- Closes the mouth of a stator slot, so that no wire touches the core or falls into the rotor's gap.
- Datum: motor axis. The core is 165 long.
- The slot has an insulating liner, 171 long, open over 3.4 mm at the mouth. Inside, the liner is 6.8 wide at radius 47.7, and each side opens outward at 7.5 degrees. Its inner corners beside the mouth are rounded to 0.8.
- The slot's wires fill the space behind the wedge, out to radius 62; every millimetre taken from them costs copper.
- The motor runs on 460 V. Keep at least 5 mm of surface path from wire to core.
- It is drawn in lengthwise together with the wires, then varnished.
- Winding switches off at 155 °C.
- 72,000 a year.

A flat strip would shut the mouth, but the path round its edge to the core would be short. A channel solves that: its floor lies across the mouth and its two legs lap 4.5 mm up inside the liner. Within the core, current creeping from the wire must go over a leg, down its outside and along to the mouth, more than 5 mm in all.

Floor and legs are 0.55 thick, to leave the room to copper. The legs lean 7.5 degrees like the slot, with 0.03 of play to the liner, and rounded corners help it slide in.

The section is constant, so at 72,000 a year it is cut from formed channel, 175 long, which puts 5 mm beyond the core at each end. PPSU keeps its shape to about 200 °C, above the 155 °C cut-out.

The surface path at the ends sets that length. With only 3 mm beyond the core, the path from the wire over the wedge's end and back to the core would be about 4.2 mm, and over the liner's end about 3.6 mm. With 5 mm they are about 6.2 and 5.6 mm. The second needs a longer liner, so the liner's designer is asked to make it 175 long too; at 171 its ends still miss the 5 mm. The winding's designer is asked to run the wires straight for 6 mm beyond the core, not 4, before they spread.

The part in build123d (millimetres):

```python
"""Slot wedge. A channel that shuts the slot's mouth from inside the liner; it stands on the motor's axis"""

import math
from build123d import *

SHEETS, SHEET_T = 330, 0.5  # the core is pressed and welded to length, with as many sheets as that takes
STACK_L = SHEETS * SHEET_T
SLOTS = 24
TOOTH_W = 4.4
SLOT_IN = 47
SLOT_OUT = 62.5
SLOT_R = 2
SLOT_STEP = 360 / SLOTS
LINER_T = 0.55
LINER_PLAY, LINER_OUT, LINER_MOUTH_R = 0.11, 5, 0.8  # the wedge stands out 5 from the core; the liner must too, for over 5 of creepage over the ends of both
LINER_L = STACK_L + 2 * LINER_OUT
WEDGE_PLAY, WEDGE_LEG = 0.03, 4.5  # the wedge's legs lap inside the liner: over 5 of creepage from wire to core round a leg
WEDGE_INSET = LINER_PLAY + LINER_T + WEDGE_PLAY


def slot_half_width(u, inset=0.0):
    """Half a slot's width at radius u, between teeth with parallel flanks."""
    a = math.radians(SLOT_STEP / 2)
    return u * math.tan(a) - (TOOTH_W / 2 + inset) / math.cos(a)


def slot_section(start, inset=0.0, z=0.0, angle=0.0, mouth_r=0.0):
    end = SLOT_OUT - inset
    near, far = slot_half_width(start, inset), slot_half_width(end, inset)
    with BuildSketch(Plane.XY.offset(z).rotated((0, 0, angle))) as sketch:
        Polygon((start, -near), (end, -far), (end, far), (start, near), align=None)
        fillet(sketch.vertices().group_by(Axis.X)[-1], SLOT_R - inset)
        if mouth_r:
            fillet(sketch.vertices().group_by(Axis.X)[0], mouth_r)
    return sketch.sketch


def wedge_room():
    """The part of a slot that the wedge's legs line."""
    with BuildSketch() as sketch:
        with Locations((SLOT_IN + WEDGE_INSET, 0)):
            Rectangle(2 * WEDGE_LEG, 20)
    return sketch.sketch


def wire_section(z=0.0, angle=0.0):
    """The bundle of wires, as narrow as it lies inside the wedge."""
    inset = WEDGE_INSET + LINER_T
    return slot_section(SLOT_IN + inset, inset, z, angle, mouth_r=0.3)


with BuildPart() as wedge:
    with BuildSketch():
        add(slot_section(SLOT_IN + WEDGE_INSET, WEDGE_INSET, mouth_r=LINER_MOUTH_R))
        add(wire_section(), mode=Mode.SUBTRACT)
        add(wedge_room(), mode=Mode.INTERSECT)
    extrude(amount=LINER_L)

result = wedge.part
```
